A plastic cable chain rolls in a trough beside the main beam of a robot track, and where it strays sideways it could rub the beam's paint. Strips on the beam's side are to take that rubbing instead. Seven of them stand in a row at 912 mm pitch. Measured from the row's left end, the chain's lower run and its bend never leave the stretch from 2.88 to 5.30 m; its upper run passes above the beam. The beam is bolted together from three lengths, with joints at 2.78 and 4.98 m. Measured up from the beam's underside, the chain's lower run lies between 4 and 48 mm and its bend rises above that; a conduit along the beam begins at 141 mm and stands 35 mm out from the beam's face, and its right-hand length runs from 4.62 to 6.25 m along the row. The chain normally runs 37 mm away from the beam's face. With 40 tracks a year, 280 strips are needed.

The strip only has to stand between chain and beam, so it is the simplest thing that does: flat bar of S235, 75 × 5 mm, sawn to 790 mm, welded to the beam and painted blue. There are no holes.

Placed from 26 to 101 mm above the beam's underside, it covers the upper half of the lower run and the foot of the bend, and it stays 40 mm below the conduit. Its 5 mm leave the chain 32 mm of free space, so in normal running nothing touches. Beside the right-hand conduit that room is there only for the lower run: the bend passes the conduit with less than 4 mm to spare, and when it strays it rubs there and never reaches the strip. The conduit's designer is therefore asked to take 730 mm off the left end of that length, which leaves 900 mm of it and lets it begin at 5.35 m, beyond the chain's reach. The bend then has the 32 mm too, and meets the strip first.

At 912 mm pitch, 790 mm strips leave gaps of 122 mm, which the chain's long run bridges. Only the fourth, fifth and sixth strips ever have the chain beside them. The other four would guard nothing and are left out, which brings the year's strips down from 280 to 3 × 40 = 120. The fourth and the sixth reach past the ends of the beam's middle length, by 39 and 370 mm; they are welded to that length alone, so that the beam still comes apart at its joints. The paint on the strip will wear first, and it can be touched up without stripping the beam.

The part in CadQuery (millimetres):

```python
"""Wear strip, drawn about its own middle, with its height along z. STRIP.z is its lower edge above the floor; the beam's underside lies at 36."""

import cadquery as cq


class STRIP:
    length = 790
    h = 75
    t = 5
    z = 62


result = cq.Workplane("XY").box(STRIP.length, STRIP.t, STRIP.h)
```
